This piece closes the underside of the battery bay in a tracked sprayer's hull and carries the battery drawer.

Datum is the bay's rear edge, on the centreline. The hull's side plates have their inner faces 265 mm either side. The door frame's rear face is 919 ahead. A bulkhead stands on the floor along the rear edge, and crosswise ribs stand on it 5 and 415 ahead, each on two feet that reach 45 in from the side plates and leave 440 clear for the drawer. The floor's top is 6 mm above the side plates' lower edges.

The drawer weighs about 76 kg loaded. Its four batteries are 52 kg of that, and stand between 46 and 384 ahead. Two bars across its underside hang 2 mm above the floor. It slides on two lines 214 either side of centre, each 900 long. Allow three times its weight for bumps. Two screw plates for a belly guard are fixed underneath, 25 from the rear edge and 100 either side.

Mud and stones strike it from below, and water must not come up through it. Quantity: 300 a year.

The drawer's runners are only 51 mm from the side plates, so most of the floor is a lid and not a beam. That lets it be thin.

I take 2 mm S235. The load is heaviest under the batteries. There each runner brings their 255 N over 338 mm, and 118 N from the other 24 kg over 900 mm, together 0.89 N/mm. Times 51 mm that bends the sheet by 45 N mm per mm of length, or 68 MPa. With bumps at three times the weight it is 203 MPa, under 235 but with only 32 to spare.

The blank is a plain rectangle, 530 x 919, laser-cut. It has no holes, so nothing needs sealing but its edges, and those are welded or sealed to the hull all round. Pressed ribs would stiffen the middle, but they would need a tool, and the drawer puts no load there. Stones do: a dent more than 2 mm high will catch the bars under the drawer, which must then be lifted over it and the dent hammered down. It is powder-coated with the hull.

CAD program (FreeCAD, mm):

```python
"""Hull floor. Its origin is the middle of its underside, 459.5 ahead of the bay's rear edge; y points ahead and z up."""

import FreeCAD as App
import Part
from FreeCAD import Vector

HULL_X = 270
HULL_T = 5
HULL_FRONT = 1400
HULL_IN = HULL_X - HULL_T
FLOOR_T = 2
PORTAL_T = 6
BULKHEAD_T = 2
STUB_YS = (480, 890)
FLOOR_REAR, FLOOR_FRONT = STUB_YS[0] - PORTAL_T / 2 - BULKHEAD_T, HULL_FRONT - PORTAL_T

length = FLOOR_FRONT - FLOOR_REAR
result = Part.makeBox(2 * HULL_IN, length, FLOOR_T, Vector(-HULL_IN, -length / 2, 0))
Part.show(result)
```
